The panel of a network card needs a USB 3.0 type A port for service sticks. This item is the metal shell; a plastic contact tongue, 11.1 mm wide and 1.85 mm thick, goes inside it and reaches 9 mm behind the panel front.

The plug is 12 × 4.5 mm. Its centre must lie 5.3 mm above the board's face. The panel window is 15.1 × 8.2 mm, centred on the plug, and the shell's front should finish level with the panel. Up to 20 mm of board depth behind the panel is free. People push and pull the plug by hand, so the board has to carry the shell. 10,000 a year.

The plug is standard and 10,000 a year doesn't justify a tool of our own, so I buy the socket: nickel-plated brass, soldered to the board. What I fix is the form it has to have.

The mouth is 12.5 × 5.1 mm and 9 mm deep, which leaves 0.25 mm beside the plug and 0.3 mm above and below it, and takes the tongue's full length. The body round it is 13.1 × 5.8 mm and ends 16.6 mm behind the panel front.

A rim 14.5 × 7.6 mm and 0.6 mm thick frames the mouth. It fills the window to within 0.3 mm all round and hides the narrower body behind it.

The plug's centre is 5.3 mm up, so the body would hang 2.4 mm above the board. A foot 11 mm wide and 12.6 mm long stands under it and takes the plugging forces down to the board.

The model, in CadQuery:

```python
"""USB socket."""

import cadquery as cq

BOARD_T = 2.4
BOARD_Z = 4
TOP = BOARD_Z + BOARD_T
USB_Z = 11.7
USB = (14.5, 7.6)
FROM_FRONT = (True, False, False)

z = USB_Z - TOP
socket = (
    cq.Workplane("XY", origin=(0, 0, z))
    .box(USB[0], 0.6, USB[1], centered=(True, False, True))
    .edges("|Y")
    .fillet(1)
    .union(
        cq.Workplane("XY", origin=(0, 0.6, z - 2.9)).box(
            13.1, 16, 5.8, centered=FROM_FRONT
        )
    )
    .union(cq.Workplane("XY", origin=(0, 4, 0)).box(11, 12.6, z, centered=FROM_FRONT))
    .cut(cq.Workplane("XY", origin=(0, 4.5, z)).box(12.5, 9, 5.1))
)

result = socket
```
